A rail cart carries 2.5 t through a place where people walk. Its driven wheels must be screened from feet, and on one side the screen also carries two position switches.

Datum: the wheel's centre, with x toward the cart's rear end.
1. The wheel is 224 mm over its flange. Its axle's end is 30 mm outside the wheel's middle plane.
2. The cart's side tube has its outer face 38 mm outside that plane and its underside 141 mm above the centre. It ends at x = 260.
3. The floor is 125 mm below the centre. Leave at least 50 mm free above it.
4. The switches' pads are 60 x 34 mm, centred at x = -240 and x = 105, 51 mm below the centre.
5. It must withstand a 200 N kick at its lower edge.
6. 80 a year.

One flat plate on the side tube's outer face does both jobs, with a steel strip that closes the gap under it. The plate clears the axle's end by 8 mm without any fold.

The pads set its size. To back them fully it has to come down to 69 mm below the wheel's centre, which leaves 57 mm to the floor. It is 760 mm long, from the tube's end to well past the forward pad. With 40 mm of lap on the tube for welding, the height comes to 250 mm.

Alone, the plate would not keep feet out: the tip of a shoe fits under a 57 mm gap, and the wheel's face runs only 13 mm behind the plate's outer face. So a strip of the same sheet, 80 mm high and with the same corners, is welded along its inner face. The strip reaches down to 10 mm above the floor and clears the wheel by 3 mm. A taller plate would save the weld, but it would pass the cams on the floor, which work the switches, with only 4 mm to spare. Rubber would not do, as a shoe pushes it aside.

The strip breaks point 3, but no plate that stops 50 mm above the floor can keep a shoe from a wheel so close behind it. The buyer must give up the 50 mm beside the driven wheels before the guard is made. That is for the lead engineer to settle with him.

The strip's lower edge hangs 257 mm below the tube. A 200 N kick gives 51 N·m. It lands on a shoe's width and not on the whole length: if only 100 mm of the 4.76 mm sheet took it, that would be 136 MPa, under 60% of the 235 MPa at which S235 yields. The long plate spreads the bend over at least 300 mm, so the edge gives 2 mm and stays off the wheel. The thickness also gives the pads something to weld to. Plate and strip are laser-cut from S235, with 12 mm corners so that no sharp point meets an ankle.

The model, in CadQuery:

```python
"""Wheel guard.

The origin is the middle of the plate's inner face, at x = -120 and 56 mm above the wheel's centre.
x runs as in the brief, y is upright, and z points outward from the side tube's face.
"""

import cadquery as cq

T5 = 4.76
WHEEL_GUARD = (760, 250)
STRIP, STRIP_DROP = (760, 80), 47  # it hangs so far below the plate, to 10 mm above the floor
outline = WHEEL_GUARD
thickness = T5
corner = 12

flat = cq.Workplane("XY").rect(*outline).extrude(thickness).edges("|Z").fillet(corner)

# the strip, welded to the inner face
strip = (
    cq.Workplane("XY")
    .workplane(offset=-thickness)
    .center(0, (STRIP[1] - WHEEL_GUARD[1]) / 2 - STRIP_DROP)
    .rect(*STRIP)
    .extrude(thickness)
    .edges("|Z")
    .fillet(corner)
)

result = flat.union(strip)
```
